This frame keeps a thin plastic drone fuselage in shape behind its electronics bay and holds the rear ends of two 3 mm side boards. Inside, the shell is an oval about 134 mm wide and 110 mm high; measured from its lowest point and its centre line, each board has a tab 12 mm high and 3 mm long, centred 60 mm up and 56.5 mm out, and brings less than 10 N of equipment weight at 3.8 g. A motor controller 46 mm wide hangs through the frame's plane from 84 mm upward and is lifted out through the back of the fuselage, where a separate lining joins the two sides, and cables for the tail pass below it; 100 are needed a year.

With so little load, the frame's work is to hold the oval, and a flat ring does that. I cut it by laser from 3 mm plywood, which bonds well to the shell and needs no tool.

The edge follows the shell's inside with 0.1 mm left for glue at the rear face. The shell narrows toward the tail and the cut is square, so the gap opens to about 0.5 mm at the sides and 0.7 mm at the bottom of the front face, which takes a thickened glue. A 94 x 84 mm window with 30 mm corners takes out the middle for the cables, and leaves sides about 20 mm wide, enough to surround the board slots with wood. Those slots are 3.2 x 12.2 mm, 0.2 mm over the tabs.

The controller has to leave upward, so a closed ring would trap it. I cut the top away from about 88 mm up, which turns the ring into a U. The lining across the fuselage's back closes it again once everything is bonded.

The model, in FreeCAD:

```python
"""Aft bulkhead. The fuselage's lines have x across from the centre line, y aft and z up; the flat plate has X across and Y up, with the lowest point of the shell's inside at Y = 138."""

import math
import FreeCAD as App
import Part
from FreeCAD import Vector

BOND = 0.1  # glue line
PLY = 3  # aircraft plywood
NOSE_Y, TAIL_Y, THRUST_Z = -459, 826, 222
HULL = [(NOSE_Y, 0, 146, 146), (-448, 29, 175, 116), (-430, 44, 195, 101), (-390, 61, 221, 86), (-320, 78, 249, 75), (-220, 90, 271, 70), (-100, 95, 282, 70), (20, 95, 282, 76),
        (140, 91, 274, 89), (260, 83, 261, 108), (380, 71, 250, 132), (500, 56, 244, 156), (620, 41, 242, 177), (740, 30, 244, 191), (TAIL_Y, 25, THRUST_Z + 25, THRUST_Z - 25)]
FULLNESS = 2.3  # of the sections; 2 is an ellipse
SHELL = 1.4
LINING = -SHELL - BOND  # where bonded frames meet the shell
AFT_FRAME_Y = 401.5
DECK_HALF = 55
SLOT_PLAY = 0.2
LONGERON_TAB_Z = 198


def fair(knots, values):
    """The natural cubic spline through values, as a function."""
    n, h = len(knots), [b - a for a, b in zip(knots, knots[1:])]
    bend = [0.0] * n
    for _ in range(60):
        for i in range(1, n - 1):
            kink = (values[i + 1] - values[i]) / h[i] - (values[i] - values[i - 1]) / h[i - 1]
            bend[i] = (6 * kink - h[i - 1] * bend[i - 1] - h[i] * bend[i + 1]) / (2 * (h[i - 1] + h[i]))

    def curve(u):
        i = min(max(sum(k <= u for k in knots) - 1, 0), n - 2)
        t = (u - knots[i]) / h[i]
        return values[i] * (1 - t) + values[i + 1] * t - h[i] ** 2 * t * (1 - t) * (bend[i] * (2 - t) + bend[i + 1] * (1 + t)) / 6
    return curve


HULL_LINES = [fair([math.sqrt(row[0] - NOSE_Y) for row in HULL], [row[k] for row in HULL]) for k in (1, 2, 3)]


def hull_row(y, grow=0.0):
    """Half width, top and bottom of the fuselage at y, grow outside its skin."""
    turns = [math.radians(a) for a in range(-88, 89, 4)]
    pick = max if grow > 0 else min
    return [way * pick(way * line(math.sqrt(max(y + grow * math.sin(a) - NOSE_Y, 0))) + grow * math.cos(a) for a in turns) for line, way in zip(HULL_LINES, (1, 1, -1))]


def ring(half, top, bottom, z=0.0, fullness=FULLNESS):
    """A full oval, flat at z, that starts and ends at the top, with a parameter of 6 to 30."""
    mid = (top + bottom) / 2
    points = []
    for k in range(24):
        c, s = -math.cos(k * math.pi / 12), math.sin(k * math.pi / 12)
        r = (abs(c) ** fullness + abs(s) ** fullness) ** (-1 / fullness)
        points.append(Vector(half * r * c, mid + r * s * (top - mid), z))
    curve = Part.BSplineCurve()
    curve.interpolate(Points=points, PeriodicFlag=True, Parameters=[float(k) for k in range(25)])
    curve.setOrigin(7)
    return curve


def frame_outline(y, grow=LINING):
    """What fits in the shell at y over a sheet's thickness, at the underside of the flat plate."""
    front, rear = hull_row(y - PLY / 2, grow), hull_row(y + PLY / 2, grow)
    return ring(min(front[0], rear[0]), min(front[1], rear[1]), max(front[2], rear[2]), -PLY / 2)


def parameter_at(curve, height, low, high):
    """Where the curve passes a height, between a parameter below it and one above it."""
    for _ in range(60):
        middle = (low + high) / 2
        if curve.value(middle).y < height:
            low = middle
        else:
            high = middle
    return (low + high) / 2


def corner(x, y, radius, start, end):
    """Three points of an arc about x, y, from one angle to another."""
    turns = [math.radians(a) for a in (start, (start + end) / 2, end)]
    return [Vector(x + radius * math.cos(a), y + radius * math.sin(a), -PLY / 2) for a in turns]


LONGERON_TABS = [(side * (DECK_HALF + PLY / 2), LONGERON_TAB_Z) for side in (-1, 1)]
LONGERON_TAB = 12
PLATE_TOP = 226  # the lining across the fuselage's back closes the ring

outline = frame_outline(AFT_FRAME_Y)
right = parameter_at(outline, PLATE_TOP, 12, 6)
left = parameter_at(outline, PLATE_TOP, 24, 30)
edges = [outline.toShape(right, left)]  # round the bottom

# the opening, 94 x 84 about (0, 192) with corners of 30, runs out through the plate's top
radius = 30
x, low, high = 94 / 2 - radius, 192 - 84 / 2 + radius, 192 + 84 / 2 - radius
lean = math.degrees(math.asin((PLATE_TOP - high) / radius))
corners = [
    corner(-x, high, radius, 180 - lean, 180),
    corner(-x, low, radius, 180, 270),
    corner(x, low, radius, 270, 360),
    corner(x, high, radius, 0, lean),
]
last = outline.value(left)
for points in corners:
    edges.append(Part.LineSegment(last, points[0]).toShape())
    edges.append(Part.Arc(*points).toShape())
    last = points[2]
edges.append(Part.LineSegment(last, outline.value(right)).toShape())
wires = [Part.Wire(edges)]

dx, dy = (PLY + SLOT_PLAY) / 2, (LONGERON_TAB + SLOT_PLAY) / 2
for x, y in LONGERON_TABS:
    slot = [(x - dx, y - dy), (x + dx, y - dy), (x + dx, y + dy), (x - dx, y + dy), (x - dx, y - dy)]
    wires.append(Part.makePolygon([Vector(px, py, -PLY / 2) for px, py in slot]))

plate = Part.makeFace(wires, "Part::FaceMakerBullseye")
result = plate.extrude(Vector(0, 0, PLY))
Part.show(result)
```
